Inside a motor's terminal block, each circuit passes from the drive cable's plug to the winding's plug through one metal link, and the two plugs stand side by side. Both take DIN 46244 tabs, 6.3 by 0.8 mm and 8 mm long, with a locking hole 4 mm below the tip; the tabs' centres are 11.5 mm apart. Heights run from the block's underside: the plugs seat at 3.5 mm, and metal must stay covered below that and at least 0.8 mm up. The link carries 8 A rms steadily and 32 A in bursts, is moulded into the block, and sees 100 °C. A motor has five, so 25,000 are needed a year.

One flat piece can be both tabs and the link between them, with no joint to heat up. It is blanked in one stroke from 0.8 mm brass strip, which is the tab's own thickness, then tumbled and tinned so that the plugs keep a clean contact.

The bridge runs from 1 to 3 mm above the underside, so plastic covers it below and 0.5 mm remains under the plug seat. Its section is 2 by 0.8 mm. Over the 5.2 mm between the tabs that is about 0.2 milliohm, which makes 0.2 W at 32 A and almost nothing at 8 A.

The tips' corners are cut back by 1 mm to lead the plugs on. The 1.65 mm holes catch the plugs' locks, so vibration does not walk them off.

The model, in build123d:

```python
"""Contact, drawn lying flat: x is the height over the block's underside, and y runs from tab to tab, from midway between them."""

from build123d import *

SOCKET_FLOOR = 3.5
CABLE_TAB_X, STATOR_TAB_X, BRIDGE_Z = 3, 14.5, 1  # each contact has two tabs, for the cable's plug and the stator's
BLADE_W, BLADE_T, BLADE_L, BLADE_HOLE, BLADE_HOLE_AT = 6.3, 0.8, 8, 1.65, 4  # DIN 46244 tab 6.3 x 0.8, with the hole that the plug locks in


def both_sides(half):
    """A closed outline from its half on the plus side of y."""
    return [(x, -y, *r) for x, y, *r in half] + half[::-1]


def outline(points, plane=Plane.XY):
    """A sketch through (x, y) or (x, y, corner radius) points."""
    corners = [p[:2] for p in points]
    if sum(a[0] * b[1] - a[1] * b[0] for a, b in zip(corners, corners[1:] + corners[:1])) < 0:
        corners.reverse()
    with BuildSketch(plane) as sketch:
        Polygon(*corners, align=None)
        for x, y, radius in (p for p in points if len(p) == 3):
            fillet(sketch.vertices().sort_by_distance((x, y, 0))[0], radius)
    return sketch.sketch


BLADE_TIP, BLADE_OFF = SOCKET_FLOOR + BLADE_L, (STATOR_TAB_X - CABLE_TAB_X) / 2
BLADE_OUT, BLADE_IN = BLADE_OFF + BLADE_W / 2, BLADE_OFF - BLADE_W / 2
CONTACT_HOLES = [(BLADE_TIP - BLADE_HOLE_AT, side * BLADE_OFF) for side in (-1, 1)]
CONTACT = both_sides([(BRIDGE_Z, BLADE_OUT, 0.5), (BLADE_TIP - 1, BLADE_OUT, 0.5), (BLADE_TIP, BLADE_OUT - 1, 0.5),
                      (BLADE_TIP, BLADE_IN + 1, 0.5), (BLADE_TIP - 1, BLADE_IN, 0.5), (SOCKET_FLOOR - 0.5, BLADE_IN, 0.5)])

with BuildPart() as contact:
    extrude(outline(CONTACT), BLADE_T)
    with Locations(*CONTACT_HOLES):
        Hole(BLADE_HOLE / 2)

result = contact.part
```
